Behind the motor of a robot joint, one piece closes the housing, supports the rotor's rear bearing and takes the reaction of a 1.6 N m brake. The datum is the housing's rear face, positive toward the motor: the aluminium housing has a 92 mm bore behind that face and six M3 threads in it on 83 mm with one at 0°, the 47 × 7 mm bearing lies from −3 to +4 mm, the end winding reaches back to +1.5 mm with a 58 mm hole in it, the rotor ends at +5 mm, and the 68 mm brake bolts on from behind with three M3 screws on 60 mm with one at 30°. Motor leads pass at 90° and a thin pair of lamp leads at 330° near the housing's wall, all with their ends already fitted; 2,000 pieces a year.

Concentricity between the housing's bore and the bearing matters most here, so the cover is turned. In 6061-T6 it expands with a housing of the same kind of metal.

The bearing sits in a collar of 52 mm that reaches 4 mm toward the motor. It enters the hole of the end winding with 3 mm to spare all round, and stops 1 mm short of the rotor, which shortens the joint. A 43 mm lip behind the bearing holds it in.

The flange is 3 mm thick at its rim. A 69 mm pad stands 2 mm higher and gives the brake a flat seat and 5 mm of thread. The two lead slots, 8 mm wide, are open at the rim, so finished leads slip in from the side.

The part in build123d (millimetres):

```python
"""Large bearing cover. It is turned about Z, with the motor toward +Z. The brief's datum, the housing's rear face, lies at z = -38."""

import functools
import math
from types import SimpleNamespace as Sizes
from build123d import *

BIG = Sizes(r=62, seam=70, row=53, bore=114, depth=62, hole=92, pcd=103, screw=5, wall=6.2)
SMALL = Sizes(r=50, seam=62, row=50, bore=92, depth=55, hole=74, pcd=82, screw=4, wall=5.2)
LEAD_IN = 0.5
CLEAR = {2.5: 2.9, 3: 3.4, 4: 4.5, 5: 5.5, 6: 6.6, 8: 9}  # ISO 273 medium
REARS = {
    "large": Sizes(seat=BIG, front=("6807", 35, 47, 7, 29), rear=("6807", 35, 47, 7, 29), tail=("6704", 20, 27, 4, 6), cover_z=-38,
                   tube_bore=17, brake=(68, 60, 1.6, 205), screw=(3, 83), board=90, plug_r=31, lug=14, phase=("AWG16", 9.3)),
    "small": Sizes(seat=SMALL, front=("6806", 30, 42, 7, 25), rear=("6805", 25, 37, 7, 21), tail=("6702", 15, 21, 4, 4), cover_z=-30,
                   tube_bore=13, brake=(54, 47, 0.8, 130), screw=(2.5, 65.5), board=72, plug_r=27, lug=7, phase=("AWG20", 5.8)),
}
FIT = 0.03
TIGHT = 0.015
COVER_RIM = 3
COVER_T = 5
BRAKE_T = 12
REAR_POST = (20, 8)
MOTOR_RING_T = 4
READ_GAP = 1.3
TUBE_STOP = 0.7
MOTOR_WAY = 90
LIGHT_WAY = 330
WAY_W = 8
SPREADER_T = 3


def polar(r, angle, z=None):
    x, y = r * math.cos(math.radians(angle)), r * math.sin(math.radians(angle))
    return (x, y) if z is None else (x, y, z)


def bolt_circle(pcd, count, start=0):
    return [polar(pcd / 2, start + 360 * k / count) for k in range(count)]


def chamfered(corners):
    """The (radius, z) points at each corner of a turned outline, given as (diameter, z) or (diameter, z, chamfer)."""
    spots = [Vector(corner[0] / 2, corner[1]) for corner in corners]
    points = []
    for k, (corner, spot) in enumerate(zip(corners, spots)):
        ends = [spot + (spots[j % len(spots)] - spot).normalized() * corner[2] for j in (k - 1, k + 1)] if len(corner) > 2 else [spot]
        points.append([(p.X, p.Y) for p in ends])
    return points


def half_section(corners):
    """The sketch that is revolved about Z to give a turned outline."""
    with BuildSketch(Plane.XZ, mode=Mode.PRIVATE) as section:
        Polygon(*[point for corner in chamfered(corners) for point in corner], align=None)
    return section.sketch


@functools.cache
def rear_sizes(name):
    """The sizes of a large or a small joint, and the heights that follow from them."""
    r = REARS[name]
    back, board_z = r.cover_z - COVER_T, r.cover_z - COVER_RIM - REAR_POST[0] - SPREADER_T
    ring_z = back - BRAKE_T - 1
    return Sizes(**vars(r), name=name, cover_back=back, rear_z=back + 2, ring_z=ring_z, shaft_end=ring_z - MOTOR_RING_T, set_screw_z=ring_z - MOTOR_RING_T / 2, board_z=board_z,
                 tube_end=board_z + READ_GAP + TUBE_STOP, strip_d=r.seat.bore - 3, notch_r=r.seat.bore / 2 - 3, way_r=r.seat.bore / 2 - 4, light_r=r.seat.hole / 2 - 2)


def brake_spots(r):
    return bolt_circle(r.brake[1], 3, 30)


def cover_outline(r):
    outside, top, pad = r.rear[2], r.rear_z + r.rear[3], r.brake[0] + 1
    return [(outside + 5, top, LEAD_IN), (outside + 5, r.cover_z), (r.seat.hole - FIT, r.cover_z, LEAD_IN), (r.seat.hole - FIT, r.cover_z - COVER_RIM),
            (pad, r.cover_z - COVER_RIM), (pad, r.cover_back, LEAD_IN), (outside - 4, r.cover_back), (outside - 4, r.rear_z), (outside - TIGHT, r.rear_z), (outside - TIGHT, top, LEAD_IN)]


def cover_ways(r):
    """The slots for the motor's and the light's leads: their angle, and the radius of the middle of their round end."""
    return (MOTOR_WAY, r.rear[2] / 2 + 3 + WAY_W / 2), (LIGHT_WAY, r.light_r)


name = "large"

r = rear_sizes(name)
with BuildPart() as part:
    revolve(half_section(cover_outline(r)), Axis.Z)
    with BuildSketch(Plane.XY.offset(r.cover_back)):
        for angle, radius in cover_ways(r):
            with PolarLocations(radius + 10, 1, angle):
                SlotCenterToCenter(20, WAY_W)
        with Locations(bolt_circle(r.screw[1], 6)):
            Circle(CLEAR[r.screw[0]] / 2)
        with Locations(brake_spots(r)):
            Circle(r.screw[0] / 2)
    extrude(amount=COVER_T, mode=Mode.SUBTRACT)

result = part.part
```
